- Job: takes current from a soldered spring contact to a varistor disc and to the circuit board, and brings the disc's heat to that contact's solder, which must melt at 138 °C if the disc fails.
- Datum: centre of the disc's front face.
- Disc: 20 mm across, 2.5 mm thick, soldered to this part.
- Neutral plate: soldered to the disc's back face, also a 17 mm round. Its neck, 4 mm wide, crosses the rim 5 mm off centre, on the side away from this part's slot.
- Contact solder: a 5 x 3 mm pad, centred 6 mm from the datum on the side away from the board, 5 mm lying across. The spring pulls on it with 0.9 N.
- Board: face 13.5 mm from the datum, 1.6 mm thick. Its slot, 4.6 x 0.8 mm, is centred 5 mm to one side, in the plane of this part. A carrier plate against the board has the same slot.
- Two are used, with the slot to the right on one and to the left on the other.
- Load: 10 A steady, 10 kA surges. Dry chamber.
- 100,000 a year.

Heat and current both want copper, and solder wants a tinned surface. The part is blanked flat from 0.5 mm strip. Being flat, it can be turned over to suit a slot on either side, so one die makes all 100,000.

A 17 mm round covers most of the disc and collects heat from wherever it starts to leak. It leaves 1.5 mm of the disc's rim bare as insulation, except where the blade crosses it. There the disc's 2.5 mm edge and the 1.5 mm left bare on its back still put 4 mm of surface between the blade and the neutral plate. The contact pad's farthest corner lies 7.9 mm from the centre, inside the 8.5 mm radius.

The blade is 4 mm wide and set 5 mm off centre to meet the slot. It ends 16.1 mm from the datum, which is 1 mm through the board, enough to solder. Its 2 mm² warms by about 2 K in a 10 kA surge.

A 3 mm hole in the middle lets solder be fed to the disc. It stays 3 mm clear of the contact pad. Corners are rounded to 0.6 mm.

The model, in CadQuery:

```python
"""Phase electrode, drawn for a slot on the right; it is turned over for one on the left.

The origin is at mid-thickness, 0.25 mm in front of the disc's front face. Z points to the board, Y into the disc.
"""

import cadquery as cq

DISC_Z = -13.5
PLATE_D, PLATE_T, PLATE_R, FEED_HOLE = 17, 0.5, 0.6, 3
PHASE_BLADE = 4
PIN_END = 2.6
NECK_SHIFT = 5  # this blade and the neutral plate's neck leave the disc on opposite sides of its middle, so that they cross its rim far apart

blade_length = PIN_END - DISC_Z

electrode = (
    cq.Workplane("XZ")
    .circle(PLATE_D / 2)
    .extrude(PLATE_T / 2, both=True)
    .union(
        cq.Workplane("XZ")
        .center(NECK_SHIFT, blade_length / 2)
        .rect(PHASE_BLADE, blade_length)
        .extrude(PLATE_T / 2, both=True)
    )
    .edges("|Y")
    .filter(lambda e: e.Center().z > PLATE_R)
    .fillet(PLATE_R)
    .faces("<Y")
    .workplane(origin=(0, 0, 0))
    .hole(FEED_HOLE)
)

result = electrode
```
